- Panel behind the insulated chamber of a CO2 incubator. Carries the chamber's rear, electrics and connectors.
- Datum: panel's front face (y), cabinet centre (x), bench (z), mm.
- Stands on floor z=22.5, between walls 738 apart, under roof z=1,018. Housing ends at y=89.
- Wall screws, 4.2 tapping: y=18, z=120, 520, 920.
- Four M6 chamber studs: x=±235, z=290, 880. They bring 285 N (half of 58 kg) and earth the chamber through serrated washers.
- Passing through: Ø6 tubes (-150,880), (-70,290); Ø10 tube (-205,880); Ø22 probes (30,880), (130,880); Ø6 bulbs (±290,939).
- Ø20 grommets: (288,231), (150,350), (320,105), (-120,105), (-70,105).
- Carries control board (0,580), relay (140,570), valve (-150,740) and the bulbs' two units.
- Two pressed-in M4 earth studs, pointing backwards: (80,160), (200,190).
- Connectors face backwards at z=58: mains 47.5x27.5, x=200; M12, x=-170, -225; M16, x=-290. A removable cover stands above them at z=92.
- Water joint above x=-70, y=68.
- Hands must reach cable ties in front, below z=131.
- 1,500 a year.

One folded sheet does three jobs here: wall, floor of the electrical room and connector panel. It is 1.5 mm galvanised DX51D, laser cut. I leave the zinc bare, because paint would insulate the serrated washers that earth the chamber.

At the bottom the sheet runs back 89 mm to the housing's rear edge, turns up to z = 92 for the connectors and ends in a ledge 15 mm deep, on which the cover stands. The sides and top fold back by 30 mm. The side folds take the wall screws in 3.3 mm pilot holes. The panel is 737 mm wide, so it slides in with 0.5 mm a side.

The chamber's studs have 8 mm holes. The 6 mm tubes pass through 10 mm holes, so these hot tubes stay 2 mm clear of the sheet. Two openings of 110 x 90 mm, with R20 corners, let a hand reach the cables in front. An 8 mm drain lies under the water joint.

CAD program (build123d, mm):

```python
"""Bulkhead. Carries the chamber's back and the electrics; its lip takes the inlets, and the cover stands on it.
Here y counts from the cabinet's front, so the panel's front face is at y = 624; x and z are the brief's."""

import math
from build123d import *

WIDTH, HEIGHT, FOOT = 740, 1020, 20
DEPTH = 713
THIN = 1
THICK = 1.5
FLANGE = 30
HALF, MIDDLE = WIDTH / 2, (HEIGHT + FOOT) / 2
INNER, FLOOR, CEILING = HALF - THIN, FOOT + THIN + THICK, HEIGHT - 2 * THIN
LIP_Z = 92
LIP_LEDGE = 15
HAND_HOLE, HAND_XS, HAND_Z = (110, 90, 20), (5, 245), 82  # to the cable ties in front of the panel
SLIP = 0.5  # play a side of a panel that slides into another
ROOM_W, ROOM_H, ROOM_D, ROOM_Z = 620, 750, 575, 584
CORNER_R = 80
RIM_Y = -4
BACK_Y = RIM_Y + ROOM_D + THIN
FOIL = 1.5
MAT = 25
STUD_Y = BACK_Y + 2
WALL_Y = STUD_Y + 2 * MAT
PANEL_Y = WALL_Y + THICK
STRAP_ZS = (290, 880)
TUBE_XS = (-150, -205, -70)
PORT_XS = (30, 130)
STUD_X = 235
NOZZLE_AT, VENT_AT, STEAM_AT = (TUBE_XS[0], STRAP_ZS[1]), (TUBE_XS[1], STRAP_ZS[1]), (TUBE_XS[2], STRAP_ZS[0])
PORTS_AT = [(x, STRAP_ZS[1]) for x in PORT_XS]
STUDS_AT = [(x, z) for x in (-STUD_X, STUD_X) for z in STRAP_ZS]
VENT_D = 10
TUBE_L = 92
TUBE_PROUD = 20
TUBE_Y = BACK_Y - THIN - TUBE_PROUD + TUBE_L
BOILER = (24, 38)
BOILER_Y = TUBE_Y + 5
PIPE_Y = BOILER_Y + BOILER[1] + 6
PIPE_END = 545
POCKET_D = 8
CORNER_X, CORNER_Z, DIAGONAL = ROOM_W / 2 - CORNER_R, ROOM_H / 2 - CORNER_R, math.sqrt(0.5)
LEAD_OFF, POCKET_OFF = (CORNER_R + THIN + FOIL) * DIAGONAL, (CORNER_R + THIN + POCKET_D / 2) * DIAGONAL
BAND_LEADS = (CORNER_X + LEAD_OFF, ROOM_Z - CORNER_Z - LEAD_OFF)
LIMITER_AT, WALL_PROBE_AT = POCKETS_AT = [(s * (CORNER_X + POCKET_OFF), ROOM_Z + CORNER_Z + POCKET_OFF) for s in (1, -1)]
MAT_LEADS, MAINS_AT, SIGNAL_AT, HOSE_AT = (150, 350), (320, 105), (-120, 105), (STEAM_AT[0], 105)
GROMMET_D = 20
BOARD_AT = (0, 580)
BOARD_HOLES = (89, 118)
VALVE_AT = (NOZZLE_AT[0], 740)
INLET_AT, GAS_AT, ALARM_AT, OUTLET_AT = ((x, 58) for x in (200, -170, -225, -290))
RELAY_AT = (140, 570)
RELAY_PITCH = 47.6
EARTH_AT = (80, 160)
BOND_AT = (200, 190)
OUTLET_D = 16
INLET_CUT = (47.5, 27.5)  # for an IEC 60320 C14 inlet with switch and fuse
EAR = 19
PLAY = 0.2
CUT = Mode.SUBTRACT


def rear(x, z, y=PANEL_Y):
    return Plane((x, y, z), (-1, 0, 0), (0, 1, 0)).location


def side(x, y, z):
    return Plane((x, y, z), (0, x, 0), (x, 0, 0)).location


WALL_SCREWS, COVER_SCREWS = ([side(x, y, z) for x in (-HALF, HALF) for z in (120, MIDDLE, 920)] for y in (WALL_Y + 18, DEPTH - 14))
DRAINS = [Pos(STEAM_AT[0], y, FLOOR) for y in (PIPE_END - 10, PIPE_Y)]  # only the second, under the water joint, falls in this panel
BOARD_PLACES = GridLocations(*BOARD_HOLES, 3, 2).local_locations
BOARD_SCREWS = [rear(*BOARD_AT, WALL_Y) * p for p in BOARD_PLACES]
EAR_SCREWS = [rear(x + s * EAR, z) for x, z in (VALVE_AT, *POCKETS_AT) for s in (-1, 1)]
RELAY_SCREWS = [rear(*RELAY_AT) * Pos(0, s * RELAY_PITCH / 2) for s in (-1, 1)]
GROMMETS = [rear(*at) for at in (BAND_LEADS, MAT_LEADS, MAINS_AT, SIGNAL_AT, HOSE_AT)]
TUBES_AT = [NOZZLE_AT, STEAM_AT]


def drill(places, d, reach=5):
    with Locations(*places):
        Cylinder(d / 2, 2 * reach, mode=CUT)


def bent(t, corners):
    """The section of a sheet t thick that lies to the left of these square corners; inside radius t."""
    right = [Vector(c) for c in corners]
    steps = [Vector(0, 0, t).cross((b - a).normalized()) for a, b in zip(right, right[1:])]
    left = [p + a + b for p, a, b in zip(right, [Vector(), *steps], [*steps, Vector()])]
    with BuildSketch(mode=Mode.PRIVATE) as section:
        with BuildLine():
            Polyline(*right, *left[::-1], close=True)
        make_face()
        for k, (a, b) in enumerate(zip(steps, steps[1:]), 1):
            inside, outside = (left[k], right[k]) if a.cross(b).Z > 0 else (right[k], left[k])
            for corner, radius in ((inside, t), (outside, 2 * t)):
                fillet(section.vertices().sort_by_distance(corner)[0], radius)
    return section.sketch


def channel(width, deep, t, lip=0):
    """A U that opens to +y, with lips that turn in, or out if negative."""
    half = [(width / 2, 0), (width / 2, deep)] + [(width / 2 - lip, deep)] * bool(lip)
    return bent(t, [(-x, y) for x, y in half[::-1]] + half)


half, top = INNER - SLIP, CEILING - 2 * SLIP
with BuildPart() as part:
    corners = [(WALL_Y + FLANGE, top), (WALL_Y, top), (WALL_Y, FLOOR), (DEPTH, FLOOR), (DEPTH, LIP_Z), (DEPTH - LIP_LEDGE, LIP_Z)]
    extrude(Plane.YZ * bent(THICK, corners), half - 2 * THICK, both=True)
    extrude(Pos(0, WALL_Y, FLOOR + 2 * THICK) * channel(2 * half, FLANGE, THICK), top - FLOOR - 4 * THICK, dir=(0, 0, 1))
    with BuildSketch(*[rear(x, HAND_Z) for x in HAND_XS]):
        RectangleRounded(*HAND_HOLE)
    extrude(amount=-THICK, mode=CUT)
    drill(DRAINS, 8)
    drill(WALL_SCREWS, 3.3)
    drill(EAR_SCREWS + RELAY_SCREWS, 2.8)
    drill(BOARD_SCREWS, 4.2)
    drill(GROMMETS, GROMMET_D)
    for ats, d in ((STUDS_AT, 8), (TUBES_AT + POCKETS_AT, 10), ([VENT_AT], VENT_D + 4), (PORTS_AT, 26), ([EARTH_AT, BOND_AT], 4)):
        drill([rear(*at) for at in ats], d)
    drill([rear(*at, DEPTH) for at in (GAS_AT, ALARM_AT)], 12.2)
    drill([rear(*OUTLET_AT, DEPTH)], OUTLET_D + PLAY)
    with Locations(rear(*INLET_AT, DEPTH)):
        Box(*INLET_CUT, 10, mode=CUT)

result = part.part
```
